A robotic mower senses rain by the current through a drop that bridges two metal pins. Design the pin.

Two of them stand 10 mm apart in a plastic holder, glued into 2.6 mm holes. The holder is 6 mm thick at the holes. Around them its top is a shallow dish, 1 mm deep, that keeps the drop in place. Under the holder each pin needs at least 5 mm of free length for a lead to be welded on. The pin must not be pushed through from above, and the drop has to reach it reliably.

It is wet half its life, with a small voltage across it and fertiliser in the water. There are no loads beyond a thumb. We use 80,000 a year.

Plated steel would rust as soon as the current had eaten through the plating, so the pin is solid 304 stainless, passivated.

The shank is 2.5 mm across, a sliding fit in the 2.6 mm hole, with 0.05 mm all round for the glue that keeps the pin from lifting out and water from running down the hole. At 13 mm long it passes the 6 mm holder and leaves 7 mm for the lead. A 4 mm head rests on the dish's floor and takes the push from above. It rises 2.2 mm as a blunt cone, so it stands 1.2 mm above the dish's edge and meets the drop. Between the two heads 6 mm stay open.

For 80,000 a year I head it from wire rather than turn it. The head holds about 19 mm³, which is 3.9 mm of the 2.5 mm wire. That is 1.6 diameters, short enough to upset in one blow without buckling.

The part in build123d (millimetres):

```python
"""Rain pin."""

import math
from build123d import *

RAIN_PIN = (2.5, 13, 4, 2.2)


def outward(points, closed=True):
    """For each corner of an anticlockwise outline, the way that moves its sides out by 1."""
    flat, n = [Vector(p[0], p[1]) for p in points], len(points)
    sides = [(flat[(i + 1) % n] - flat[i]).normalized().cross(Vector(0, 0, 1)) for i in range(n if closed else n - 1)]
    pairs = zip([sides[-1 if closed else 0], *sides], sides if closed else [*sides, sides[-1]])
    return [(a + b) / (1 + a.dot(b)) for a, b in pairs]


def outline(corners, z=0.0, grow=0.0):
    """A closed wire through corners (x, y, radius) at height z, moved out by grow."""
    if sum(a[0] * b[1] - a[1] * b[0] for a, b in zip(corners, [*corners[1:], corners[0]])) < 0:
        corners = corners[::-1]
    spots, n, runs = [Vector(c[0], c[1], z) + way * grow for c, way in zip(corners, outward(corners))], len(corners), []
    for i, (c, p) in enumerate(zip(corners, spots)):
        a, b = (spots[i - 1] - p).normalized(), (spots[(i + 1) % n] - p).normalized()
        if len(c) < 3 or not c[2]:
            runs.append([p])
            continue
        r, half = max(c[2] + (grow if a.cross(b).Z < 0 else -grow), 0.3), math.acos(a.dot(b)) / 2
        runs.append([p + a * (r / math.tan(half)), p + (a + b).normalized() * (r / math.sin(half) - r), p + b * (r / math.tan(half))])
    edges = []
    for run, after in zip(runs, [*runs[1:], runs[0]]):
        edges += [Edge.make_three_point_arc(*run)] if len(run) == 3 else []
        edges += [Edge.make_line(run[-1], after[0])] if (run[-1] - after[0]).length > 1e-5 else []
    return Wire(edges)


def spun(profile):
    """A solid of revolution about Z from corners (r, z, radius)."""
    return Solid.revolve(Face(Plane.XZ * outline(profile)), 360, Axis.Z)


def rain_pin_profile():
    d, long, head, high = RAIN_PIN
    return [(0, -long), (d / 2 - 0.3, -long), (d / 2, -long + 0.5), (d / 2, 0), (head / 2, 0), (head / 2, 0.8), (0.8, high), (0, high)]


with BuildPart() as pin:
    add(spun(rain_pin_profile()))

result = pin.part
```
